This is the fixed plate of a spring-applied brake in a servo motor, 20,000 a year. Springs push a friction disc against its front face with 150 N, on a track from 34 to 39.2 mm diameter. The plate also carries the position encoder behind it, and must keep the brake coil's stray field from the encoder's magnetic sensor.

Datum: the front face and the shaft axis; angles run from the x axis.
- Housing bore 55 mm. The cap's spigot ends 3.5 mm behind the datum and covers radii from 25.4 mm outward.
- Three spacers for M3 screws meet the front face at 23 mm radius, at 30°, 150° and 270°. A 3 mm dowel comes through at 330°.
- The encoder has a 23.95 mm pilot, 2.5 mm long, and two M2.5 screws at 21.5 mm radius, at 0° and 180°. It must run true to the housing.
- Two 1 mm wires pass at 90°, at 24 mm radius.

Braking torque reaches 1.9 N m.

Keeping a magnetic field off a sensor calls for iron, so this is mild steel DC01, stamped and then ground flat on both faces for the friction disc. It is blackened, since plating would wear off into the lining.

At 2.8 mm thick it takes the 2.5 mm pilot without letting it through to the disc, gives the M2.5 threads about six turns, and stays 0.7 mm clear of the cap's spigot. The M3 heads reach under that spigot, so their holes are countersunk to 6.72 mm and the heads lie flush.

The rim is 54.97 mm and the bore 24 mm. Both are ground in one holding, because the encoder is centred through them: any offset between the two would show as an angle error.

The dowel's hole is 3.2 mm, so the plate drops on easily. The three clamped screws hold it, and the dowel stops it if it slips. A 7 mm notch, cut in to 22 mm radius, lets the wires by.

CAD program (build123d, mm):

```python
"""Brake plate."""

import math
from build123d import *

M3_CLEAR = 3.4
M25 = 2.5
REGISTER_D = 55
BRAKE_R = 23  # screws, spacers, springs and the dowel lie on this radius
GUIDE_ANGLES = (30, 150, 270)
DOWEL_ANGLE = 330
DOWEL_HOLE = 3.2
BRAKE_LEAD_ANGLE = 90
PLATE_NOTCH = 7
PLATE_T = 2.8
PLATE_OD, PLATE_BORE = REGISTER_D - 0.03, 24  # ground in one holding: the plate centres the encoder
COUNTERSINK_D = 6.72  # the plate's screws lie flush, under the cap's spigot
EAR_ANGLES = (0, 180)
EAR_R = 21.5


def polar(r, degrees):
    return (r * math.cos(math.radians(degrees)), r * math.sin(math.radians(degrees)))


def on_brake(angles):
    return [Location(polar(BRAKE_R, a), a) for a in angles]


def notched_disc(outside, notches):
    """A brake plate's outline; notches: (angles, width, radius of the floor) of the slots that open to its rim."""
    with BuildSketch() as disc:
        Circle(outside / 2)
        for angles, width, floor in notches:
            with Locations(*[Location(polar(floor, a), a) for a in angles]):
                SlotOverall(3 * width, width, align=(Align.MIN, Align.CENTER), mode=Mode.SUBTRACT)
        fillet([v for v in disc.vertices() if math.hypot(v.X, v.Y) > outside / 2 - 0.01], PLATE_T / 2)
    return disc.sketch


def brake_plate_outline(outside=PLATE_OD):
    """The notch clears the brake coil's two wires and the 6 mm rubber collar that lines their hole in the housing's wall."""
    return notched_disc(outside, [([BRAKE_LEAD_ANGLE], PLATE_NOTCH, BRAKE_R - 1)])


with BuildPart() as plate:
    extrude(brake_plate_outline(), amount=PLATE_T)
    Hole(PLATE_BORE / 2)
    with Locations(*[(*polar(BRAKE_R, a), PLATE_T) for a in GUIDE_ANGLES]):
        CounterSinkHole(M3_CLEAR / 2, COUNTERSINK_D / 2, counter_sink_angle=90)
    with Locations(*on_brake([DOWEL_ANGLE])):
        Hole(DOWEL_HOLE / 2)
    with Locations(*[polar(EAR_R, a) for a in EAR_ANGLES]):
        Hole(M25 / 2)

result = plate.part
```
